This part closes the underside of a benchtop robot's base and carries its electrics, a little over 2 kg. Origin is the middle of the base, y to the rear. It hangs from two cross members with M4 threads at x = 0, ±200, y = ±190. Feet 36 mm across stand on the same members at x = ±260, y = ±190, and must stay fitted while the electrics are taken out. The room is 624 x 500 mm up to 13.5 mm above the base's underside; above that step the sides stand 590 mm apart. On it go a supply of 215 x 115 mm (M4 threads underneath, 150 x 50 apart), four drivers of 120 x 75 (holes 112 apart), a 170 x 110 board on six 10 mm standoffs (two rows 100 apart, each of three at 80 mm pitch), a relay (holes 58 apart), a terminal block (76 apart) and an earth bar (62 apart). A 60 mm fan at the rear middle draws cooling air through the base. The pan must be earthed. Yearly need: 300.

At 300 a year a laser-cut blank in 1.5 mm DC01 needs no tool, and any hole can move later. The pan is 622 x 499 mm, with a 12 mm lip folded up at front and rear to stiffen the long edges. It leaves 1 mm open along each side, and its lips clear the step by 1.5 mm. A pan of 588 mm, which would pass between the sides above the step, is too narrow to close the base: 18 mm would stay open along each side, and the 12 mm between pan and step would let a thin finger or a stray screw in to the electrics.

Four 40 mm holes let the feet pass, so six screws free the pan and the feet stay on. Drivers, relay, terminals and earth bar screw down from above into fourteen M4 clinch nuts. The supply has its own threads and is screwed from below.

The drivers stand in a row at 80 mm pitch, 5 mm apart, beside the supply, both toward the rear. The air slots are near the front on the supply's side, so that the fan pulls air mainly past the supply and the nearer drivers. There are 22 slots of 40 x 4 mm, about 3,400 mm² in all, more than the whole 60 mm circle of the fan. The side gaps, less the two 40 mm cross members, add only 2 x 1 x 419, about 840 mm². At 588 mm they would offer 2 x 12 x 419, about 10,000 mm², and most of the air would come in there instead. The pan is powder-coated, with a masked pad round the earth stud.

The model, in build123d:

```python
"""Floor pan. The feet pass through it, so it comes off with its six screws alone.

Here y runs from the base's front edge, so the middle of the base lies at y = 250; z = 0 is the pan's underside.
"""

from build123d import *

CLEAR = {3: 3.4, 4: 4.5, 5: 5.5, 8: 9.0}
CLINCH_HOLE = {3: 4.2, 4: 5.4}
SHEET = 1.5
BEND_R = 1.5
BASE_D = 500
FOOT_X = 260
FOOT_HOLE = 40
CROSS_Y = 190
PAN_W, PAN_D, PAN_LIP = 622, 499, 12  # closes the base to 1 mm a side; the lips stay under the sides' step
PAN_SCREW_X = (-200, 0, 200)
SUPPLY_AT, SUPPLY_HOLES = (170, 335), (150, 50)
DRIVER_X, DRIVER_Y, DRIVER_PITCH = (-245, -165, -85, -5), 330, 112
BOARD_AT = (-130, 165)
BOARD_HOLES = [(x, y) for x in (-80, 0, 80) for y in (-50, 50)]
RELAY_AT, RELAY_PITCH = (70, 190), 58
TERMINAL_AT, TERMINAL_PITCH = (180, 190), 76
EARTH_BAR_AT = (190, 240)
EARTH_BAR_PITCH = 62
EARTH_AT = (265, 235)
VENT_AT, VENT_SLOT, VENT_PITCH, VENT_COUNT = (130, 115), (40, 4), 10, 22
HIGH = (Align.CENTER, Align.CENTER, Align.MAX)
CUT = Mode.SUBTRACT
UP = Rot(0, 0, 0)
WORLD = Location()


def spots(way, points, frame=WORLD):
    """Places on a face that looks the given way."""
    return [frame * Pos(*p) * way for p in points]


def on(way, points, frame=WORLD):
    return Locations(spots(way, points, frame))


def level(points, z):
    return [(x, y, z) for x, y in points]


def grid(along, across, x=0, y=0):
    """The four corners of a hole pattern."""
    return [(x + i * along / 2, y + k * across / 2) for i in (-1, 1) for k in (-1, 1)]


def drilled(d, depth):
    Cylinder(d / 2, depth, align=HIGH, mode=CUT)


def nearest(sketch, point):
    return sketch.vertices().sort_by_distance((*point, 0))[0]


def folded(path, t=SHEET, r=BEND_R):
    """The section of a bent sheet that lies to the left of the path."""
    ways = [(Vector(b) - Vector(a)).normalized() for a, b in zip(path, path[1:])]
    left = [Vector(-w.Y, w.X) for w in ways]
    mitres = [left[0], *((a + b) / (1 + a.dot(b)) for a, b in zip(left, left[1:])), left[-1]]
    other = [tuple(Vector(p) + m * t)[:2] for p, m in zip(path, mitres)]
    with BuildSketch() as section:
        Polygon(*path, *reversed(other), align=None)
        for k in range(1, len(path) - 1):
            inside, outside = (other[k], path[k]) if ways[k - 1].cross(ways[k]).Z > 0 else (path[k], other[k])
            fillet(nearest(section, inside), r)
            fillet(nearest(section, outside), r + t)
    return section.sketch


def pair(at, along=0, across=0):
    return [(at[0] + k * along / 2, at[1] + k * across / 2) for k in (-1, 1)]


PAN_NUTS = [*(p for x in DRIVER_X for p in pair((x, DRIVER_Y), across=DRIVER_PITCH)), *pair(RELAY_AT, RELAY_PITCH), *pair(TERMINAL_AT, TERMINAL_PITCH),
            *pair(EARTH_BAR_AT, EARTH_BAR_PITCH)]
PAN_STANDOFFS = [(BOARD_AT[0] + x, BOARD_AT[1] + y) for x, y in BOARD_HOLES]
PAN_SCREWS = [(x, BASE_D / 2 + k * CROSS_Y) for x in PAN_SCREW_X for k in (-1, 1)]
FEET = grid(2 * FOOT_X, 2 * CROSS_Y, y=BASE_D / 2)

front, rear = (BASE_D - PAN_D) / 2, (BASE_D + PAN_D) / 2
with BuildPart() as pan:
    extrude(Plane.YZ * folded([(front, PAN_LIP), (front, 0), (rear, 0), (rear, PAN_LIP)]), PAN_W / 2, both=True)
    for d, points in ((CLEAR[4], PAN_SCREWS + grid(*SUPPLY_HOLES, *SUPPLY_AT)), (FOOT_HOLE, FEET), (CLINCH_HOLE[4], PAN_NUTS),
                      (CLINCH_HOLE[3], PAN_STANDOFFS), (4, [EARTH_AT])):
        with on(UP, level(points, SHEET)):
            drilled(d, SHEET)
    with BuildSketch():
        with Locations(VENT_AT), GridLocations(VENT_PITCH, 0, VENT_COUNT, 1):
            SlotOverall(*VENT_SLOT, rotation=90)
    extrude(amount=SHEET, mode=CUT)

result = pan.part
```
